Inside a servo motor, the front bearing's outer ring must be clamped against its shoulder. Take z = 0 at the ring's rear face, positive toward the front.

- Bearing: outer ring 52 mm across, inner ring 33.6 mm across and turning. The housing's face around it lies at z = 0.15, so the ring stands slightly proud.
- Housing: four M4 threads at radius 35 mm, on the diagonals, 9 mm deep.
- Turning parts: a shaft collar 33 mm across passes through the middle, and a rotor ring 76 mm across begins at z = -6.
- Coil ends surround the space from radius 43 mm outward.
- Load: 98 N rearward from the shaft, if the bearing's preload should fail.
- Greasy air at up to 100 °C. Nothing may come loose, since the rotor runs right behind.

Production is 20,000 a year.

Only 6 mm separates the bearing from the turning rotor ring, so the screw heads can't stand proud. I use a flat plate 4 mm thick with countersunk holes, which leaves 2 mm free behind it. The screws have no lock washers, so they go in with medium thread locker on degreased threads. It holds at 100 °C and keeps them from backing out into the rotor.

It is blanked from S355, then drilled and countersunk, and zinc plated against rust. The plate is stiff enough to spread the clamping from four screws, and the 98 N load is small for it.

The outline is a 63 mm square with 7 mm corners. The corners reach radius 41.7 mm, just inside the coil ends, and leave about 2 mm of metal outside each 9 mm countersink. A round plate of the same reach would only add weight between the screws.

The bore is 46 mm. It overlaps the outer ring by 3 mm all round and stays well clear of the inner ring and collar. The countersunk heads centre the plate, so it needs no register.

The part in build123d (millimetres):

```python
"""Bearing keeper. Here z = 0 is its rear face, with the countersinks; the bearing's ring meets it at z = 4, the brief's z = 0."""

import math
from build123d import *

CLEARANCE = {2.5: 2.9, 3: 3.4, 4: 4.5, 6: 6.6}
KEEPER_W, KEEPER_CORNER, KEEPER_BORE, KEEPER_T = 63, 7, 46, 4
KEEPER_SCREW_R = 35
KEEPER_SINK = 9


def polar(r, angle):
    return r * math.cos(math.radians(angle)), r * math.sin(math.radians(angle))


def four(x, y):
    """A place and its three repeats at quarter turns."""
    return [(x, y), (-y, x), (-x, -y), (y, -x)]


KEEPER_SCREWS = four(*polar(KEEPER_SCREW_R, 45))
BACKWARD = Rot(180, 0, 0)

with BuildPart() as keeper:
    with BuildSketch():
        RectangleRounded(KEEPER_W, KEEPER_W, KEEPER_CORNER)
    extrude(amount=KEEPER_T)
    Hole(KEEPER_BORE / 2)
    with Locations(*[Pos(x, y) * BACKWARD for x, y in KEEPER_SCREWS]):  # the heads centre it
        CounterSinkHole(CLEARANCE[4] / 2, KEEPER_SINK / 2, counter_sink_angle=90)

result = keeper.part
```
